Needed 1,500 times a year, this is the fixed ring of a ball slewing bearing on a solar tracker's mast: it stands on a seat at height 39 mm, 426 to 522 mm in diameter, and M20 bolts come up through the seat at 10 degree steps on a 466.7 mm circle, of which one may be left out. Sixty 25 mm balls run round it on a 525 mm circle at height 75, each pressing with up to 40 kN at 45 degrees up or down, inside a turning ring of 528 mm bore that can't be opened, so balls and their 22 mm spacers must enter through this ring. A seal on the turning ring wipes its top at height 99 and 254 mm radius, a second seal needs a foothold at height 44, and cables pass through the middle. On the bolts' circle the seat also has four tapped M10 holes, 45 and 135 degrees each way from the bolt that may be left out. The balls are greased from the bore, by an M8 x 1 nipple at height 75.

A rolled ring of 42CrMo4, turned, gives a track that can be hardened and a core that holds threads. The track is a pointed arch of 13 mm radius, so each 25 mm ball touches this ring at two points, 45 degrees up and down.

The bolts thread in from below, 40 mm deep. Their circle leaves 6.5 mm of metal between thread and track, and 10 mm to the bore.

Balls and spacers enter by a 28 mm radial hole, placed where the bolt is left out because that bolt would cross it. An 8 mm hole from below takes the pin that holds its plug, and the seat covers it.

Hardening up to the hole's edge would risk cracks, so the track stays soft for 4 degrees each side. There it is ground 0.28 mm deeper, running out at about 12 degrees, so the balls pass unloaded without a step.

Four counterbored holes take M10 screws to the seat, and a groove holds the lower seal. A hole from the bore, midway between two bolts, takes the grease nipple and runs on into the track.

The part in FreeCAD (millimetres):

```python
"""Inner ring."""

import FreeCAD as App
import Part
from FreeCAD import Vector
from math import cos, radians, sin, sqrt, tan

BORE, SEAT_TOP, INNER_TOP = 426, 39, 99
BALL_CIRCLE, RING_GAP, EDGE = 525, 3, 1
BREAK = 0.4  # on the cut edges and the mouths of holes that a hand meets
INNER_D = BALL_CIRCLE - RING_GAP
PLACES = 36
INNER_CIRCLE = 466.7
BOLT, BOLT_CORE = 20, 17.5
BOLT_THREAD = 40
FRONT = -90  # the filler plug and the bolt that is left out lie at this angle
INNER_ANGLES = [FRONT + k * 360 / PLACES for k in range(1, PLACES)]
RING_SCREW_ANGLES = [45, 135, 225, 315]
RING_SCREW_CLEAR = 11
RING_SINK = 17
RING_SINK_DEPTH = 10.5
BALL = 25
BALL_Z = 75
BALL_PLAY = 0.02
TRACK_R = 13
ARCH = (TRACK_R - BALL / 2 - BALL_PLAY) * cos(radians(45))  # each arc's centre lies this far past the ball's, both ways
PLUG = 28
DIP, DIP_CIRCLE = 0.28, 550  # at the plug the track is soft, and dips along this larger circle, so that the balls pass unloaded
DIP_CENTRE = Vector(0, (DIP_CIRCLE - BALL_CIRCLE) / 2 + DIP, 0)
PIN = 8
PIN_HOLE = 56
PIN_RADIUS = 238
GROOVE_WIDTH, GROOVE_DEPTH, LIP_DROP = 4, 5, 6
LIP_RECESS_TOP = 50
NIPPLE = 8
BORE_NIPPLE_ANGLE = 115
NIPPLE_CORE = 7
NIPPLE_THREAD = 7.5
FLIP = App.Rotation(Vector(1, 0, 0), 180)


def polar(circle, angle, z):
    return Vector(circle / 2 * cos(radians(angle)), circle / 2 * sin(radians(angle)), z)


def radial(circle, angle, z, slope=0):
    """A place whose z looks toward the ring's axis, and up by slope."""
    turn = App.Rotation(Vector(0, 0, 1), angle)
    return App.Placement(polar(circle, angle, z), turn * App.Rotation(Vector(0, 1, 0), slope - 90))


def turned(points):
    """An outline of (radius, z), revolved about Z."""
    corners = [Vector(r, 0, z) for r, z in points]
    face = Part.Face(Part.makePolygon(corners + corners[:1]))
    return face.revolve(Vector(0, 0, 0), Vector(0, 0, 1), 360)


def drilled(*steps, point=True, sunk=False):
    """The room of a hole that runs down from z = 0 in steps of (diameter, depth) and ends in the drill's point; a sunk mouth has its edge broken."""
    outline, top = [(0, 0)], 0
    for d, depth in steps:
        outline += [(d / 2, -top), (d / 2, -depth)]
        top = depth
    if sunk:
        outline[1:2] = [(steps[0][0] / 2 + BREAK, 0), (steps[0][0] / 2, -BREAK)]
    return turned(outline + [(0, -top - point * d / 2 / tan(radians(59)))])


def track(circle=BALL_CIRCLE):
    """The room of the balls: four arcs that touch each ball at 45 degrees.."""
    apex = sqrt(TRACK_R**2 - ARCH**2) - ARCH
    touch = (BALL / 2 + BALL_PLAY) * cos(radians(45))
    centre = Vector(circle / 2, 0, BALL_Z)
    ways = [Vector(1, 0, 0), Vector(0, 0, -1), Vector(-1, 0, 0), Vector(0, 0, 1)]
    arcs = [Part.Arc(centre + a * apex, centre + (a + b) * touch, centre + b * apex).toShape()
            for a, b in zip(ways, ways[1:] + ways[:1])]
    return Part.Face(Part.Wire(arcs)).revolve(Vector(0, 0, 0), Vector(0, 0, 1), 360)


def dip():
    return track(DIP_CIRCLE).translated(DIP_CENTRE)


def seal_groove(wall, z):
    return turned([(wall + u * GROOVE_DEPTH, z + v * GROOVE_WIDTH / 2) for u, v in ((-1, -1), (1, -1), (1, 1), (-1, 1))])


def inner_outline():
    r, rim = BORE / 2, INNER_D / 2
    return [(r, INNER_TOP - EDGE), (r + EDGE, INNER_TOP), (rim - EDGE, INNER_TOP), (rim, INNER_TOP - EDGE),
            (rim, SEAT_TOP), (r + EDGE, SEAT_TOP), (r, SEAT_TOP + EDGE)]


height, width = INNER_TOP - SEAT_TOP, (INNER_D - BORE) / 2
ring = turned(inner_outline())
ring = ring.cut([track(), seal_groove(INNER_D / 2, LIP_RECESS_TOP - LIP_DROP)])

# the mounting bolts come from below
core = drilled((BOLT_CORE, height), sunk=True)
ring = ring.cut([core.translated(polar(INNER_CIRCLE, a, INNER_TOP)) for a in INNER_ANGLES])
thread = drilled((BOLT, BOLT_THREAD), point=False, sunk=True)
ring = ring.cut([thread.transformed(App.Placement(polar(INNER_CIRCLE, a, SEAT_TOP), FLIP).toMatrix())
                 for a in INNER_ANGLES])
screw = drilled((RING_SINK, RING_SINK_DEPTH), (RING_SCREW_CLEAR, height), sunk=True)
ring = ring.cut([screw.translated(polar(INNER_CIRCLE, a, INNER_TOP)) for a in RING_SCREW_ANGLES])
nipple = drilled((NIPPLE, EDGE + NIPPLE_THREAD), (NIPPLE_CORE, width))
ring = ring.cut(nipple.transformed(radial(BORE - 2 * EDGE, BORE_NIPPLE_ANGLE, BALL_Z).toMatrix()))

# filler hole and the hole of its pin
plug = drilled((PLUG, width + 2 * EDGE))
ring = ring.cut(plug.transformed(radial(BORE - 2 * EDGE, FRONT, BALL_Z).toMatrix()))
pin = drilled((PIN, PIN_HOLE), point=False)
ring = ring.cut(pin.transformed(App.Placement(Vector(0, -PIN_RADIUS, SEAT_TOP), FLIP).toMatrix()))
ring = ring.cut(dip())

result = ring
Part.show(result)
```
